At up to 4,000 rpm this part turns a wafer chuck and leads vacuum up to it. Heights in mm run from the upper bearing's top: bearings of 15 bore lie at -9 to 0 and -77 to -68, with a spacer between their inner rings; a spacer and a pulley of 15 bore with a 5 wide key fill -97 to -77, held by an M15 x 1 nut 5 high; a fixed, dry-running vacuum seal of 8 bore lies at -116 to -111; a cap of 20 bore surrounds 0 to 10; and the steel chuck hub seats at 15, with a slot 16 wide reaching 4 lower, a 12 H7 bore up to 26.5, sealed on the shaft by an O-ring 9 x 1.5 at 22, and a central M5 screw with a 2 hole through it for the vacuum. Peak torque is 1.15 N m, damp air and traces of ammonia come through the vacuum, and 40 are needed a year.

Vacuum needs a way through the middle, so a 4 mm bore runs the whole 152.5 length. Torsion is small: across the keyway the shaft counts as 12 outside and 4 inside, and 1,150 N mm / 335 mm³ gives 3.4 MPa.

A collar of 19 rests on the upper bearing and rises to 15, with 0.5 of gap in the cap. The hub sits on its top. The 12 nose centres the hub but ends at 25.5, 1 short of its bore's end, so the collar alone squares it. Flats 15.95 apart drive it.

The tail is only 8 because its seal runs dry: the lip sees π × 8 × 4,000 / 60 = 1.7 m/s, against 3.1 on a 15 shaft. The bearing seats are 15.01, so both bearings are pressed on from below, the upper one across the lower seat too; between the seats the shaft is 14.6, and there it slides freely.

It is turned from 316L against corrosion; seats, tail and nose are ground in one holding to run true. Bare 316L, at about 200 HV, is too soft for the tail: a dry-running lip needs about 450 HV, and would wear a groove here and leak. So the tail is turned to 7.9 and hard-chromed, to about 900 HV, with thread and bore masked; that grinding then leaves 0.05 of chrome at the finished diameter of 8, which the model draws.

The model, in FreeCAD:

```python
"""Spindle."""

from math import radians, tan

import FreeCAD as App
import Part
from FreeCAD import Vector

UP = Vector(0, 0, 1)
DOWN = Vector(0, 0, -1)
PLATE_T = 10
PLATE_TOP = 180
PLATE_Z = PLATE_TOP - PLATE_T
CHUCK_TOP = 281
CHUCK_HUB = 23
CHUCK_WEB = 7.5
CHUCK_SLOT = 4
SPINDLE_D, NOSE_D, TAIL_D, SPINDLE_BORE, COLLAR_D, COLLAR_FLATS = 15, 12, 8, 4, 19, 16
SPINDLE_WAIST, SPINDLE_RELIEF, NOSE_GROOVE, CENTRE_HOLE, SPINDLE_KEY = 14.6, 13.4, 9.6, 5, (5, 14, 3)  # the keyway's width, length and depth
NOSE_RING_Z = 7
NOSE_GAP = 1
KEY_DROP = 10
FLAT_RUN_OUT = 3
SEAT_FIT = 0.01
NOSE_FIT = -0.01
SLIP_FIT = -0.03
PLASTIC_FIT = -0.05
HOUSING_TOP = 247
METRIC = {2: (0.4, 2.4, 3.8, 1.5, 4, 1.6), 3: (0.5, 3.4, 5.5, 2.5, 5.5, 2.4), 4: (0.7, 4.5, 7, 3, 7, 3.2), 5: (0.8, 5.5, 8.5, 4, 8, 4.7),
          6: (1, 6.6, 10, 5, 10, 5.2), 8: (1.25, 9, 13, 6, 13, 6.8)}


def disc(d, z0, z1):
    return Part.makeCylinder(d / 2, z1 - z0, Vector(0, 0, z0))


def drill(d, depth, way, start):
    return Part.makeCylinder(d / 2, depth, start, way)


def tap(m, depth, way, start):
    """A blind thread, with its core hole three pitches deeper."""
    pitch = METRIC[m][0]
    return drill(m, depth, way, start).fuse(drill(m - pitch, depth + 3 * pitch, way, start))


def lead_in(d, size, way, mouth, angle=45):
    """Widens the mouth of a hole by size a side."""
    return Part.makeCone(d / 2 + size, d / 2, size / tan(radians(angle)), mouth, way)


def pad(w, h, x0, x1, y, z):
    """An upright obround, extruded along x."""
    r = w / 2
    low, high = z - h / 2 + r, z + h / 2 - r
    a, b = Vector(x0, y - r, low), Vector(x0, y + r, low)
    c, d = Vector(x0, y + r, high), Vector(x0, y - r, high)
    outline = Part.Wire([
        Part.Arc(a, Vector(x0, y, low - r), b).toShape(),
        Part.LineSegment(b, c).toShape(),
        Part.Arc(c, Vector(x0, y, high + r), d).toShape(),
        Part.LineSegment(d, a).toShape(),
    ])
    return Part.Face(outline).extrude(Vector(x1 - x0, 0, 0))


def groove(inside, outside, z0, z1):
    return disc(outside, z0, z1).cut(disc(inside, z0, z1))


COLLAR_H = CHUCK_TOP - CHUCK_HUB + CHUCK_SLOT - HOUSING_TOP
NOSE_TOP = CHUCK_TOP - CHUCK_WEB - HOUSING_TOP - NOSE_GAP  # the chuck's hub seats on the collar alone
NOSE_THREAD = 11
PULLEY_TOP = PLATE_Z - HOUSING_TOP  # the spindle's origin is its collar's underside
NUT_TOP, THREAD_END, SPINDLE_END = PULLEY_TOP - 20, PULLEY_TOP - 27, PULLEY_TOP - 50
UPPER_SEAT, LOWER_SEAT = (SPINDLE_D + SEAT_FIT, -10, -1.3), (SPINDLE_D + SEAT_FIT, PULLEY_TOP + 0.5, PULLEY_TOP + 10)  # diameter, from, to
PULLEY_SEAT, TAIL, NOSE = (SPINDLE_D + SLIP_FIT, NUT_TOP + 2, LOWER_SEAT[1]), (TAIL_D, SPINDLE_END, THREAD_END), (NOSE_D + NOSE_FIT, COLLAR_H, NOSE_TOP)  # the tail's diameter includes hard chrome, 0.05 thick

r, waist, flat, (key_w, key_l, key_deep) = SPINDLE_D / 2, SPINDLE_WAIST / 2, (COLLAR_FLATS + PLASTIC_FIT) / 2, SPINDLE_KEY

steps = [disc(*step) for step in (
    TAIL, (SPINDLE_D, THREAD_END, NUT_TOP), (SPINDLE_RELIEF, NUT_TOP, PULLEY_SEAT[1]), PULLEY_SEAT,
    (*LOWER_SEAT[:2], 0), (COLLAR_D, 0, COLLAR_H), NOSE)]
spindle = steps[0].multiFuse(steps[1:]).removeSplitter()

rims = [e for e in spindle.Edges if isinstance(e.Curve, Part.Circle) and any(
    abs(e.Curve.Center.z - z) < 1e-4 and abs(e.Curve.Radius - d / 2) < 1e-4
    for d, z in ((TAIL_D, SPINDLE_END), (SPINDLE_D, THREAD_END), (NOSE[0], NOSE_TOP)))]
spindle = spindle.makeChamfer(0.8, rims)

# leads the bearings on
core = disc(SPINDLE_WAIST, LOWER_SEAT[2] + 1.2, UPPER_SEAT[1] - 1.2).multiFuse([
    Part.makeCone(r + 0.1, waist, 1.2, Vector(0, 0, LOWER_SEAT[2])),
    Part.makeCone(waist, r + 0.1, 1.2, Vector(0, 0, UPPER_SEAT[1] - 1.2)),
])
spindle = spindle.cut(disc(2 * (r + 0.1), LOWER_SEAT[2], UPPER_SEAT[1]).cut(core))

spindle = spindle.cut(groove(SPINDLE_WAIST, COLLAR_D, UPPER_SEAT[2], 0))  # the grinding wheel runs out
spindle = spindle.cut(groove(NOSE_GROOVE, COLLAR_D, COLLAR_H + NOSE_RING_Z - 1, COLLAR_H + NOSE_RING_Z + 1))
for side in (-1, 1):  # flats drive the chuck's hub
    spindle = spindle.cut(pad(2 * FLAT_RUN_OUT, 2 * (CHUCK_SLOT + FLAT_RUN_OUT), -COLLAR_D, COLLAR_D,
                              side * (flat + FLAT_RUN_OUT), COLLAR_H))
spindle = spindle.cut(pad(key_w, key_l, r - key_deep, r + 1, 0, PULLEY_TOP - KEY_DROP))  # keyway, DIN 6885
spindle = spindle.cut(disc(SPINDLE_BORE, SPINDLE_END, NOSE_TOP))
spindle = spindle.cut(lead_in(SPINDLE_BORE, (CENTRE_HOLE - SPINDLE_BORE) / 2, UP, Vector(0, 0, SPINDLE_END), angle=30))
spindle = spindle.cut(tap(5, NOSE_THREAD, DOWN, Vector(0, 0, NOSE_TOP)))

result = spindle.removeSplitter()
Part.show(result)
```
